This part carries a small soccer robot and joins its circuits; 2,000 a year. Places are in mm from its middle, x right, y forward.
- M3 screws: drives (±35,-5) (±30,45); caster (0,-65); battery holder (0,-9.8) (0,19.8); touch plates (±50,69) (±25,70) (±25,55) (±59.5,58.5) (±45,45).
- M2.5 screws: ball sensor (±10,55) (±10,70).
- Soldered: DIP-28 controller (-7,-24.6); DE-9 socket (0,-49.7); slide switch (19.3,-23.5); buttons (19.5,-36) (20.3,-50); battery pins (24,-9.8) (-24,19.8); four LEDs forward from (-19,-54.5); ball sensor's header (0,51.4); line sensor (12.5,41); motors (±44.5,-17).
- Ten three-pin sensor ports, 2.5 pitch; M3 accessories at 5 pitch.
- The axle, at y 35, ends at x ±64.7 and must stay under cover. The robot turns on the spot about the axle's middle.
- A hand presses 100 N on the holder, 58 × 47 at (0,5). Wheels at x ±56 bear 32 N each.

The part must be both frame and circuit, so it is a circuit board: FR4, 1.6 thick, drilled and routed.

The hand bends it by 32 × 56 = 1,800 N mm. Across the holder's 47 mm, less two 3.2 holes, the section is 40.6 × 1.6²/6 = 17 mm³. That gives about 105 MPa, where FR4 bears over 300.

The board is 130 wide, which just covers the axle's ends, and 150 long. Its rear corners are cut off at about 45 degrees. As the robot turns about (0,35), a square corner would sweep a radius of 128; the cut one sweeps about 116.

Accessory holes of 3.2 fill most of the margins at 5 mm pitch and leave 1.8 of laminate between them. The soldered parts get holes to suit their pins, from 0.8 to 1.4, and the serial socket's two fixing posts get 3.2.

The model, in CadQuery:

```python
"""Chassis."""

import math
import cadquery as cq

SIDES = (1, -1)  # right, left
M3_HOLE = 3.2
M25_HOLE = 2.7
LAMINATE = 1.6
CHASSIS_W, CHASSIS_L = 130, 150
TAIL_W, TAIL_Y, HIP_Y = 77, -67.5, -41.5
TAIL_HOLLOW_R = 10
GRID = 5
GRID_ROWS = {  # y: runs of holes (first x, last x)
    -70: [(-35, 35)], -65: [(-35, 35)], -60: [(-40, 40)], -55: [(-45, -35), (35, 45)], -50: [(-50, -40), (35, 50)],
    -45: [(-55, -50), (45, 55)], -40: [(-60, -50), (45, 60)], -35: [(-60, -50), (45, 60)],
    **{y: [(-60, -45), (45, 60)] for y in (-30, -25, 15, 20, 25, 30, 35)},
    **{y: [(-60, -50), (50, 60)] for y in range(-20, 15, GRID)},
    40: [(-60, -45), (-25, -15), (20, 25), (45, 60)],
    45: [(-60, -55), (-35, -35), (-25, -15), (20, 25), (35, 35), (55, 60)],
    50: [(-60, -50), (-35, -35), (-20, -15), (15, 20), (35, 35), (50, 60)],
    55: [(-45, -45), (-20, -15), (15, 20), (45, 45)],
    60: [(-20, -15), (15, 20)], 65: [(-20, -15), (15, 20)],
}
GRID_HOLES = [(x, y) for y, runs in GRID_ROWS.items() for a, b in runs for x in range(a, b + 1, GRID)]
RINGED_HOLES = [(-30, -55), (30, -55), (0, 40)]
TIE_HOLE, TIE_HOLE_D = (0, 45.5), 2.5
HOLDER_Y = 5
CELL_PITCH = 14.8
HOLDER_SCREWS = [(0, -CELL_PITCH), (0, CELL_PITCH)]
HOLDER_PINS = [(24, -CELL_PITCH), (-24, CELL_PITCH)]  # plus, minus
CONTROLLER_AT = (-7, -24.6)
DIP_PITCH = 2.54
DIP_ROWS = 7.62
DIP_PINS = [(way * (6.5 - k) * DIP_PITCH, way * DIP_ROWS / 2) for way in (1, -1) for k in range(14)]
DSUB_AT = (0, -49.7)
DSUB_FIXING = 25
DSUB_PINS = [((2 - k) * 2.77, 1.42) for k in range(5)] + [((1.5 - k) * 2.77, -1.42) for k in range(4)]
SWITCH_AT = (19.3, -23.5)
SWITCH_PINS = [(-4, 0), (0, 0), (4, 0)]
SWITCH_LEG_X = 7.2
START_AT, START = (19.5, -36), dict(span=12.5, apart=5)
RESET_AT, RESET = (20.3, -50), dict(span=6.5, apart=4.5)
RESET_TURN = -90  # its legs stand in front and behind
LED_X, LED_Y, LED_PITCH = -19, -54.5, 5
LEDS = [(LED_X, LED_Y + k * LED_PITCH) for k in range(4)]  # green first
LED_PINS = [(-1.27, 0), (1.27, 0)]
XH_PITCH = 2.5
PORT_X, PORT_YS = 32, (29.3, 17.8, 6.3, -15.3, -26.8)  # ten empty sensor ports
BUS_PORTS, POWER_PORT, VREF_LINK = [(-PORT_X, -40), (-40, -40)], (PORT_X, -41), (-2.5, -32.3)
MOTOR_PORT_X, MOTOR_SOCKET_Y, MOTOR_PADS_Y, MOTOR_FILTER_Y = 44.5, -17, -7.5, 3
LINE_PORT = (12.5, 41)
EYE_Y = 62.5
EYE_SCREWS = [(s * 10, dy) for dy in (-7.5, 7.5) for s in SIDES]  # rear pair first
EYE_SOCKET_Y = 51.4
EYE_PITCH = 2
EYE_PINS = [((k - 3.5) * EYE_PITCH, 0) for k in range(8)]
EYE_HEADER_Y = EYE_SOCKET_Y + EYE_PITCH / 2
PIVOT = (50, 69)
BUMPER_POST = (9.5, -10.5)
POST = (PIVOT[0] + BUMPER_POST[0], PIVOT[1] + BUMPER_POST[1])
SPRING_POST = (25, 55)
NOSE_GUIDES = [SPRING_POST, (25, 70)]
NOSE_POST = (45, 45)
BRACKET_SCREWS = [(35, -5), (30, 45)]


def both(point):
    return [(s * point[0], point[1]) for s in SIDES]


def about(centre, offsets):
    return [(centre[0] + dx, centre[1] + dy) for dx, dy in offsets]


def row(count, along):
    """The pins of a 2.5 mm connector."""
    return [tuple((k - (count - 1) / 2) * XH_PITCH * a for a in along) for k in range(count)]


def button_pins(span, apart, turn=0):
    c, s = math.cos(math.radians(turn)), math.sin(math.radians(turn))
    legs = [(sx * span / 2, sy * apart / 2) for sy in (1, -1) for sx in (-1, 1)]
    return [(c * x - s * y, s * x + c * y) for x, y in legs]


CHASSIS_PINS = {
    "controller": (about(CONTROLLER_AT, DIP_PINS), 0.8),
    "serial": (about(DSUB_AT, DSUB_PINS), 1.0),
    "serial shell": (about(DSUB_AT, both((DSUB_FIXING / 2, 0))), 3.2),
    "switch": (about(SWITCH_AT, SWITCH_PINS), 1.4),
    "switch frame": (about(SWITCH_AT, both((SWITCH_LEG_X, 0))), 1.4),
    "start": (about(START_AT, button_pins(**START)), 1.2),
    "reset": (about(RESET_AT, button_pins(**RESET, turn=RESET_TURN)), 1.0),
    "battery": (about((0, HOLDER_Y), HOLDER_PINS), 1.2),
    **{f"led {k}": (about(at, LED_PINS), 0.9) for k, at in enumerate(LEDS)},
    **{f"port {2 * k + 1 + (s > 0)}": (about((s * PORT_X, y), row(3, (0, s))), 0.9) for k, y in enumerate(PORT_YS) for s in SIDES},
    **{f"bus {k}": (about(at, row(4, (0, -1))), 0.9) for k, at in enumerate(BUS_PORTS)},
    "power out": (about(POWER_PORT, row(3, (0, 1))), 0.9),
    "reference": (about(VREF_LINK, row(2, (1, 0))), 0.9),
    **{f"motor {what} {s}": (about((s * MOTOR_PORT_X, y), row(2, (0, -1))), drill) for s in SIDES
       for what, y, drill in (("socket", MOTOR_SOCKET_Y, 1.0), ("pads", MOTOR_PADS_Y, 1.0), ("filter", MOTOR_FILTER_Y, 0.8))},
    "line": (about(LINE_PORT, row(3, (1, 0))), 1.0),
    "eye": (about((0, EYE_HEADER_Y), EYE_PINS) + about((0, EYE_HEADER_Y - EYE_PITCH), EYE_PINS), 0.8),
}
CONTACT_POSTS = both(SPRING_POST) + both(POST) + both(NOSE_POST)
CHASSIS_SCREWS = (both(PIVOT) + both(NOSE_GUIDES[1]) + both(BRACKET_SCREWS[0]) + both(BRACKET_SCREWS[1])
                  + about((0, HOLDER_Y), HOLDER_SCREWS))


def corners(plate, *points):
    return plate.edges("|Z").filter(lambda e: any(math.dist((e.Center().x, e.Center().y), p) < 0.01 for p in points))


half = [(TAIL_W / 2, -CHASSIS_L / 2), (TAIL_W / 2, TAIL_Y), (CHASSIS_W / 2, HIP_Y), (CHASSIS_W / 2, CHASSIS_L / 2)]
chassis = cq.Workplane("XY").polyline(half + [(-x, y) for x, y in reversed(half)]).close().extrude(LAMINATE)
for corner, radius in zip(half, (2, TAIL_HOLLOW_R, 2, 3)):
    chassis = corners(chassis, *both(corner)).fillet(radius)

holes = [
    (GRID_HOLES + RINGED_HOLES + CONTACT_POSTS + CHASSIS_SCREWS, M3_HOLE),
    (about((0, EYE_Y), EYE_SCREWS), M25_HOLE),
    ([TIE_HOLE], TIE_HOLE_D),
    *CHASSIS_PINS.values(),
]
for places, drill in holes:
    chassis = chassis.pushPoints(places).circle(drill / 2).cutBlind(LAMINATE)

result = chassis
```
